- Job: carry a heated vacuum chamber on a cool aluminium baseplate and let little heat through.
- The chamber's rim is aluminium at up to 150 °C. Its underside stands 12 mm above the plate.
- The chamber's M8 screws pass down through 9 mm holes in the rim into the plate. From the chamber's axis they stand at x = -140 and 195 mm, y = ±125 mm. One support goes round each.
- The plate has a 340 mm hole round the chamber. Its edge comes within 17.7 mm of the nearest screws' axes.
- Load: lid 736 N, chamber and fittings about 290 N, and the lid's air cylinder pulling down with 1680 N at 6 bar. That makes 2700 N; two supports may carry it all, 1350 N each.
- The rim grows by 1.0 mm between screws 335 mm apart.
- 80 a year.

Heat decides this part. PEEK conducts about 0.25 W/m·K and still bears load at 150 °C. With 120 K across it, one spacer passes 0.25 × 374 mm² × 120 K / 12 mm = 1 W. Aluminium of the same size would pass over 600 W, and the heaters would be warming the baseplate. The stainless screw inside passes more than the spacer: over the 23 mm from its head to the plate, 15 W/m·K × 37 mm² × 120 K / 23 mm = 3 W. Four supports with their screws pass about 16 W, which is still little.

The shape is a plain ring turned from rod, 24 mm outside, 10 mm inside and 12 mm long to fill the gap. Its face of 374 mm² carries 1350 N at 3.6 MPa, which is low for PEEK even when hot. The screws' pull adds to this, so they are tightened lightly.

At 24 mm across it also stays 5.7 mm clear of the plate's large hole, so the whole face is supported.

The bore is 10 mm, which leaves 1 mm round the M8 screw. The usual 9 mm would leave 0.5 mm, but each corner moves out 0.6 mm as the rim heats: it would be 0.1 mm short. The rim needs the same room, or it would bend the screws when hot, whatever the spacer's bore. The chamber's designer is therefore asked to open the rim's holes from 9 to 10 mm, and its counterbores for the screw heads from 14 to 15 mm.

The part in build123d (millimetres):

```python
"""Chamber spacer."""

from functools import cache
from build123d import *

ORIGIN, CUT = (0, 0, 0), Mode.SUBTRACT
ON_BASE = (Align.CENTER, Align.CENTER, Align.MIN)
CLEARANCE = {3: 3.4, 4: 4.5, 5: 5.5, 6: 6.6, 8: 9, 10: 11}
DECK_Z = 1110
DECK_T = 2
PLATE_Z = DECK_Z - DECK_T
SEAL_Z = 1140
RIM_T = 20
HEAT_ROOM = 1  # added to the usual bore, as the hot rim's corners move out by 0.6


def boss(d, zs, *places, mode=Mode.ADD):
    """A cylinder between two heights, on the z axis of each place."""
    with Locations(*[(place if isinstance(place, Location) else Pos(*place)) * Pos(0, 0, min(zs)) for place in places or [ORIGIN]]):
        Cylinder(d / 2, abs(zs[1] - zs[0]), align=ON_BASE, mode=mode)


def bore(d, zs, *places):
    boss(d, zs, *places, mode=CUT)


@cache
def make_sleeve(outside, inside, length):
    """Spacers, bushes, straight tubes and bearing rings."""
    with BuildPart() as sleeve:
        boss(outside, (0, length))
        bore(inside, (0, length))
    return sleeve.part


result = make_sleeve(24, CLEARANCE[8] + HEAT_ROOM, SEAL_Z - RIM_T - PLATE_Z)
```
